This piece joins a humanoid's elbow drive to its tubular forearm. Heights in mm above the drive's output face, outward.

- Output: 8 mm pilot, 3 mm dowel at radius 9, and four M3 on an 18 mm circle. Screws go in from outside.
- The fixed upper arm surrounds the output, up to radius 29.5 and height 3. A 5 mm pin stands on it at radius 24, with its tip at height 8. It is straight opposite the forearm when the elbow is bent by 65°.
- The elbow bends by 130°. The pin must stop it 3° beyond each end.
- Forearm: bore 36 mm, 22 deep, bonded on. Its mouth is 42 from the elbow axis, and its centre line lies at height -9.
- Torque: 15 N m at most, also against the stop. The forearm's tip carries 1 kg, 255 from the axis.
- Outdoors; 200 a year.

The forearm's centre line lies 9 mm below the output face, while the lever must pass over the fixed arm. That gives a cranked piece, which I mill from 7075 from three sides, so that hub and spigot are one.

A hub 4 mm high lifts the plate 1 mm clear of the arm. The plate is 7 mm thick and 30 mm wide toward the forearm; 15 N m bends it by 15,000 / 1,050 = 14 MPa. A recess 4 mm deep sinks the screw heads.

The stop is a curved slot in the plate's underside, 4.5 mm deep, which leaves 2.5 mm of plate over it. Its length gives the pin 136° of travel. At full torque the pin presses with 15 / 0.024 = 625 N.

The spigot is 35.6 mm in diameter and 20 mm long, with 0.2 mm all round for adhesive. It is bored out to a 2.3 mm wall to save weight. The lever is tumbled and anodised.

CAD program (build123d, mm):

```python
"""Elbow lever. The origin is on the elbow's axis, 32 below the drive's output face; z points outward, and the forearm toward -y."""

import math
from build123d import *

RANGE = {"hip yaw": (-30, 30), "hip roll": (-30, 30), "hip pitch": (-35, 90), "knee": (0, 120), "ankle": (-45, 45),
         "shoulder pitch": (-120, 120), "shoulder roll": (-10, 110), "arm twist": (-90, 90), "elbow": (0, 130)}
OVERRUN = 3  # each axis meets an end stop this far outside its range
ROLL_OVERRUN = 0.5  # the same for a hip that rolls outward; not used at the elbow
SLIP = 0.05
EASY = 0.2  # play where a printed piece slides on
CLEARANCE = {2: 2.4, 2.5: 2.9, 3: 3.4, 4: 4.5, 5: 5.5, 6: 6.6}
DRIVE_FACE = -2
PIN_D = 5
ARM_OUTPUT_R = 9
ARM_BOSS_R = 14.5
STUB_D = 8
SEAT_T = 5
LUG_IN = 30
PLATE_IN = 35
ELBOW_FACE = LUG_IN - DRIVE_FACE
ELBOW_R, LEVER_OUT, FOREARM_Z, FOREARM_START, SPIGOT_D = 31, 43, 23, 42, 36
ARM_STOP_R = 24
STOP_PIN_L = 10
DOWN = (Align.CENTER, Align.CENTER, Align.MAX)
FLIP = Rot(180, 0, 0)


def circle_of(count, radius, z=0, start=0, flip=False):
    """Places on a bolt circle, looking up, or down if flipped."""
    return [Rot(0, 0, start + 360 * k / count) * Pos(radius, 0, z) * (FLIP if flip else Pos()) for k in range(count)]


def spots(points, z, flip=False):
    return [Pos(x, y, z) * (FLIP if flip else Pos()) for x, y in points]


def frame(origin, z, x):
    return Plane(origin, x_dir=x, z_dir=z).location


def within(place, places):
    return [place * p for p in places]


def corners(sketch):
    """The vertices at which an outline has a kink."""
    kinks = []
    for vertex in sketch.vertices():
        ways = [edge % end for edge in sketch.edges() for end in (0, 1) if (edge @ end - Vector(vertex)).length < 1e-5]
        if abs(ways[0].dot(ways[1])) < 0.9999:
            kinks.append(vertex)
    return kinks


def outline(points=(), radius=0, discs=(), less=(), plane=Plane.XY):
    """A polygon with discs (x, y, r) added and taken away, and all its corners rounded."""
    with BuildSketch() as sketch:
        if points:
            turn = sum(a[0] * b[1] - a[1] * b[0] for a, b in zip(points, [*points[1:], points[0]]))
            Polygon(*(points if turn > 0 else points[::-1]), align=None)
        for group, mode in ((discs, Mode.ADD), (less, Mode.SUBTRACT)):
            for x, y, r in group:
                with Locations((x, y)):
                    Circle(r, mode=mode)
        if radius:
            fillet(corners(sketch.sketch_local), radius)
    return plane * sketch.sketch


def layer(sketch, start, end, mode=Mode.ADD, plane=Plane.XY, taper=0):
    """Extrudes a flat sketch between two heights above a plane."""
    extrude(plane.offset(start) * sketch, end - start, dir=plane.z_dir, taper=taper, mode=mode)


def disc(radius, x=0, y=0):
    return outline(discs=[(x, y, radius)])


def box(x0, x1, y0, y1):
    return [(x0, y0), (x1, y0), (x1, y1), (x0, y1)]


def overruns(axis):
    return OVERRUN, ROLL_OVERRUN if axis.endswith("hip roll") else OVERRUN


def stops(axis):
    """The two angles at which an axis meets its end stops."""
    return tuple(end + way * overrun for end, way, overrun in zip(RANGE[axis], (-1, 1), overruns(axis)))


def swing(axis, middle):
    """The same way from stop to stop, laid evenly about an angle."""
    low, high = stops(axis)
    return middle - (high - low) / 2, middle + (high - low) / 2


def drilled(d, depth, places):
    with Locations(*places):
        Cylinder(d / 2, depth, align=DOWN, mode=Mode.SUBTRACT)


def arm_output_screws(thick):
    return circle_of(4, ARM_OUTPUT_R, thick, 45)


def arm_hub(drive, thick):
    """What a piece needs to sit on an arm drive's output: holes for the pilot, the dowel and four M3."""
    drilled(STUB_D + 2 * SLIP, thick, [drive * Pos(0, 0, thick)])
    drilled(3 + SLIP, thick, [drive * Pos(ARM_OUTPUT_R, 0, thick)])
    drilled(CLEARANCE[3], thick, within(drive, arm_output_screws(thick)))


PLAN = Plane((0, 0, 0), x_dir=(1, 0, 0), z_dir=(0, -1, 0))  # sketches rearward and outward, extruded down the arm
ELBOW_OUTPUT = frame((0, 0, ELBOW_FACE), (0, 0, 1), (0, 1, 0))


def stop_slot(axis, face, width):
    """The slot in which a stop pin runs, laid evenly about the face's x."""
    half = swing(axis, 0)[1] - math.degrees((width - PIN_D) / 2 / ARM_STOP_R)
    with BuildSketch() as slot:
        SlotArc(CenterArc((0, 0), ARM_STOP_R, -half, 2 * half), width)
    layer(slot.sketch, SEAT_T + 0.5 - STOP_PIN_L, 0, Mode.SUBTRACT, Plane(face))


with BuildPart() as lever:
    layer(outline(box(-15, 15, -FOREARM_START - 10, 0), 4.5, discs=[(0, 0, ELBOW_R)]) & outline(box(-40, 40, -FOREARM_START, 40)), PLATE_IN + 1, LEVER_OUT)
    layer(disc(ARM_BOSS_R), ELBOW_FACE, PLATE_IN + 1)
    layer(disc(LEVER_OUT - FOREARM_Z - 0.5, 0, FOREARM_Z), FOREARM_START - 6, FOREARM_START, plane=PLAN)
    layer(disc(SPIGOT_D / 2 - EASY, 0, FOREARM_Z), FOREARM_START, FOREARM_START + 20, plane=PLAN)
    layer(disc(SPIGOT_D / 2 - 2.5, 0, FOREARM_Z), FOREARM_START, FOREARM_START + 20, Mode.SUBTRACT, PLAN)
    drilled(28, 4, spots([(0, 0)], LEVER_OUT))
    stop_slot("elbow", frame((0, 0, PLATE_IN + 1), (0, 0, -1), (0, 1, 0)), 9)
    arm_hub(ELBOW_OUTPUT, LEVER_OUT - 4 - ELBOW_FACE)

result = lever.part
```
